Please design the piece that closes the tail of our robot's hull and carries the battery tray behind it. We need 25 a year.

Heights are from the hull's underside. The hull is a welded aluminium channel, 240 mm wide outside with 5 mm walls, and its side rims are at 131.1 mm. A foam strip lies along the rims and must continue across your part, under the lid.

The tray is a 3 mm aluminium channel, also 240 mm wide. Its underside is at −36 mm, its outer corners have a 7 mm radius, and its sides reach up to 34 mm where they meet your part. It holds 10 kg of batteries, centred 50 mm behind you; allow three times their weight for bumps.

Two 5 mm battery leads must enter the hull on the centreline, sealed against rain. The battery cases leave a 26 mm gap there.

One flat plate can do both jobs: close the hull, and form the tray's front wall. It is therefore 240 mm wide and runs from the tray's underside to the hull's rims, 167.1 mm high. Its top edge carries the lid's foam at the same level as the sides. The lower corners have the tray's 7 mm radius, so that the weld follows one outline.

It is laser-cut from 5 mm 5052 sheet, which welds well and matches the hull's walls. In a bump the tray pulls with 300 N × 0.05 m = 15 N m. Over its 70 mm deep sides that is about 210 N, little for the welds.

Each lead gets its own M12 × 1.5 cable gland, tapped straight into the plate; 5 mm gives three full turns. The holes are on the centreline at 29 and 50 mm. Their 21 mm pitch leaves room for both gland caps, one above the other, between the battery cases.

CAD program (FreeCAD, mm):

```python
"""Rear plate.

z is up from the ground; the hull's underside, from which the brief measures, is at z = 118. x runs rearward from the plate's front face.
"""

import FreeCAD as App
import Part
from FreeCAD import Vector

REAR = Vector(1, 0, 0)

HULL_W = 240
HULL_T = 5
DECK_Z = 254
LID_T = 3
SEAL_GAP = 1.9
WALL_Y = HULL_W / 2
LEDGE_Z = DECK_Z - LID_T
TRAY_Z = 82
TRAY_T = 3
TRAY_BEND = 4
GLANDS_Z, GLAND_D = (147, 168), 12  # one for each lead


def end_plate(low, top, radius):
    plate = Part.makeBox(HULL_T, HULL_W, top - low, Vector(0, -WALL_Y, low))
    corners = [
        e for e in plate.Edges
        if abs(e.CenterOfMass.z - low) < 0.01 and abs(abs(e.CenterOfMass.y) - WALL_Y) < 0.01
    ]
    return plate.makeFillet(radius, corners)


part = end_plate(TRAY_Z, LEDGE_Z - SEAL_GAP, TRAY_BEND + TRAY_T)
for z in GLANDS_Z:
    part = part.cut(Part.makeCylinder(GLAND_D / 2, HULL_T, Vector(0, 0, z), REAR))

result = part
Part.show(result)
```
